A survey aircraft lands on a sprung steel bow, held up against each of two saddles in the belly. This part closes one saddle from below. Sizes are from its centre.

- Saddle: 9.53 mm thick, 57 mm long, with two M4 threads 48.8 mm apart, 9 mm deep. The screws are M4 × 12.
- A rubber pad, 9.53 × 38 mm, is bonded to the upper face and must be squeezed evenly against the bow.
- The belly cover's post, 9 mm across, meets the middle of the lower face. Its M3 screw reaches 4 mm past that face and must not touch the pad.
- The part goes in through a belly opening 57 mm long in the direction of the screws.
- Load from the pad: 675 N at rest, about 925 N in a landing on one foot.
- Outdoors, wet, -20 to 45 °C.
- 200 a year.

This is a short beam between two screws, loaded in the middle by rubber. I cut it from 4.76 mm 6061-T6 plate, 12 × 56 mm with 3 mm corners, so it covers the pad and still passes the 57 mm opening.

The weakest section is at the centre, where the cover's M3 thread leaves 9 mm of width. With 925 N spread over the 38 mm pad, the moment there is 462 × (24.4 − 9.5) = 6.9 N·m. The section modulus is 9 × 4.76² / 6 = 34 mm³, so the stress is 203 MPa against a yield of 240.

The same thickness takes the cover's screw: 4 mm of thread is used and 0.76 mm remains before the pad. Two 4.5 mm holes clear the M4 screws, which then reach 7.2 mm into the saddle. Laser cutting gives the outline; the thread is tapped in a jig, and anodising protects it from wet grass.

The model, in CadQuery:

```python
"""Leg clamp. Screwed home, it squeezes its own pad and the one in the saddle onto the bow.

The origin is the middle of the lower face, with z up toward the pad.
"""

import cadquery as cq

M4_CLEAR = 4.5
LEG_ROOT_W = 40
LEG_CLAMP = (12, LEG_ROOT_W + 16, 4.76)
LEG_SCREWS = LEG_ROOT_W + 8.8

result = (
    cq.Workplane("XY")
    .box(*LEG_CLAMP, centered=(True, True, False))
    .edges("|Z")
    .fillet(3)
    .cut(
        cq.Workplane("XY")
        .rarray(1, LEG_SCREWS, 1, 2)
        .circle(M4_CLEAR / 2)
        .extrude(LEG_CLAMP[2])
    )
    .cut(cq.Workplane("XY").circle(1.5).extrude(LEG_CLAMP[2]))  # M3
)
```
